A telecom supply needs a wall between its slide-in controller and its row of breakers, fixed to floor and covers and able to hold the controller by an M3 thumb screw against a 30 N pull. From the middle of the chassis' lower rear edge (x across, y forward, z up), the room runs from z 1 to 43 and from the breakers' flank at x -98.6, forward of y 240, to the controller's case at x -76, which slides along it between y 156 and 350; M3 screws enter from below at x -83, y 170/250/335 and from above at x -83, y 292 and x -105, y 205. The thumb screw sits at x -79.5, z 36.5 in a sleeve that ends at y 348, and the controller's bezel must stop at y 350, in an indoor cabinet and for 2,000 supplies a year.

One strip of 1 mm galvanised steel, punched and folded to a C, does the work of wall, guide and screw plate. The web stands beside the breakers. The two flanges end at x -76.4, so their edges guide the controller's case with 0.4 mm of play.

At the front the web turns in to form a nose with a drawn M3 collar, 2 mm deep, which gives the thumb screw four turns. The screw sits 18.5 mm from the web's outer face, so its pull would lever on that one fold. A 5 mm tab at top and bottom therefore passes through slots in the flanges, with 0.1 mm of play on each face.

The flanges run 2 mm past the nose to y 350, where their ends stop the bezel. Collars in them take the floor and cover screws. One tab is bent outward, behind the breakers, for the screw at x -105.

CAD program (CadQuery, mm):

```python
"""Channel. Stands between controller and breakers; the edges of its flanges guide the controller."""

import cadquery as cq

REAR = (0, -1, 0)
UP = (0, 0, 1)
DOWN = (0, 0, -1)
SHEET, BEND_R, RELIEF = 1, 1, 1
CORNER = BEND_R + SHEET
COLLAR_H = 1  # all that 1 mm sheet gives: about four turns of M3, which strip at about twice the screw's preload
DEPTH = 350
HEIGHT = 44
MID = HEIGHT / 2
ROOF = HEIGHT - SHEET
TAB_W = 16
TAB_L = 11
SLOT_PLAY = 0.3
CONTROL_X = (-76, -2.5)
CONTROL_Y = 156
GUIDE_PLAY = 0.4
THUMB_AT = (-79.5, 36.5)
CHANNEL_X, CHANNEL_TAB_Y, CHANNEL_SCREW_X = -98, 205, -83
CHANNEL_FLOOR_Y, CHANNEL_TOP_Y = (170, 250, 335), (292,)
NOSE_Y, NOSE_TAB_X, NOSE_TAB_W, NOSE_PLAY = 348, -81.5, 5, 0.1
CHANNEL_TAB_SCREW = (CHANNEL_X - 7, CHANNEL_TAB_Y)


def span(middle, size):
    return middle - size / 2, middle + size / 2


def facing(y):
    """A sketch plane at y with x across and z up; it extrudes toward the rear."""
    return cq.Workplane("XZ", origin=(0, y, 0))


def block(xs, ys, zs):
    pairs = (xs, ys, zs)
    return cq.Workplane(origin=tuple(min(pair) for pair in pairs)).box(
        *(abs(b - a) for a, b in pairs), centered=False
    )


def rod(at, way, d, length):
    return cq.Workplane(cq.Plane(origin=at, normal=way)).circle(d / 2).extrude(length)


def collars(body, points, way, d, t=SHEET, high=COLLAR_H):
    """Drawn and tapped collars; the points lie on the face where the screw enters."""
    for at in points:
        body = body.union(rod(at, way, d + t, t + high)).cut(rod(at, way, d, t + high))
    return body


def folded(plane, corner, end_x, end_y):
    """The section of sheet bent once, from its outside corner to the ends of its two legs."""
    x, y = corner
    sx = 1 if end_x > x else -1
    sy = 1 if end_y > y else -1
    return (
        plane.moveTo(x, end_y)
        .lineTo(x, y + sy * CORNER)
        .tangentArcPoint((x + sx * CORNER, y), relative=False)
        .lineTo(end_x, y)
        .lineTo(end_x, y + sy * SHEET)
        .lineTo(x + sx * CORNER, y + sy * SHEET)
        .tangentArcPoint((x + sx * SHEET, y + sy * CORNER), relative=False)
        .lineTo(x + sx * SHEET, end_y)
        .close()
    )


skin, edge = SHEET / 2, CONTROL_X[0] - GUIDE_PLAY
front, tab = NOSE_Y - CORNER - RELIEF, span(CHANNEL_TAB_Y, TAB_W)

channel = folded(facing(front), (CHANNEL_X, SHEET), edge, ROOF - CORNER - RELIEF).extrude(front - CONTROL_Y)
for start, end in ((front, tab[1] + TAB_W), (tab[0] - TAB_W, CONTROL_Y)):
    channel = channel.union(folded(facing(start), (CHANNEL_X, ROOF), edge, MID).extrude(start - end))
channel = channel.union(
    folded(facing(tab[1]), (CHANNEL_X + SHEET, ROOF), CHANNEL_X - TAB_L, MID).extrude(TAB_W)
)
nose = folded(cq.Workplane("XY", origin=(0, 0, MID)), (CHANNEL_X, NOSE_Y), edge, front - TAB_L)
channel = channel.union(nose.extrude(ROOF - CORNER - RELIEF - MID, both=True))

# Both flanges close over tabs of the nose, which takes the captive screw's pull; their ends stop the bezel
for z in (SHEET + skin, ROOF - skin):
    channel = channel.union(block((CHANNEL_X + CORNER + RELIEF, edge), (front, DEPTH), span(z, SHEET)))
    channel = channel.cut(
        block(
            span(NOSE_TAB_X, NOSE_TAB_W + SLOT_PLAY),
            span(NOSE_Y - skin, SHEET + 2 * NOSE_PLAY),
            span(z, SHEET),
        )
    )
channel = channel.union(
    block(
        (CHANNEL_X + 2 * CORNER + RELIEF, edge),
        span(NOSE_Y - skin, SHEET),
        span(MID, ROOF - 3 * SHEET - 2 * NOSE_PLAY),
    )
)
channel = channel.union(block(span(NOSE_TAB_X, NOSE_TAB_W), span(NOSE_Y - skin, SHEET), (SHEET, ROOF)))

channel = collars(channel, [(CHANNEL_SCREW_X, y, SHEET) for y in CHANNEL_FLOOR_Y], UP, 3)
channel = collars(
    channel, [(CHANNEL_SCREW_X, y, ROOF) for y in CHANNEL_TOP_Y] + [(*CHANNEL_TAB_SCREW, ROOF)], DOWN, 3
)
channel = collars(channel, [(THUMB_AT[0], NOSE_Y, THUMB_AT[1])], REAR, 3)

result = channel
```
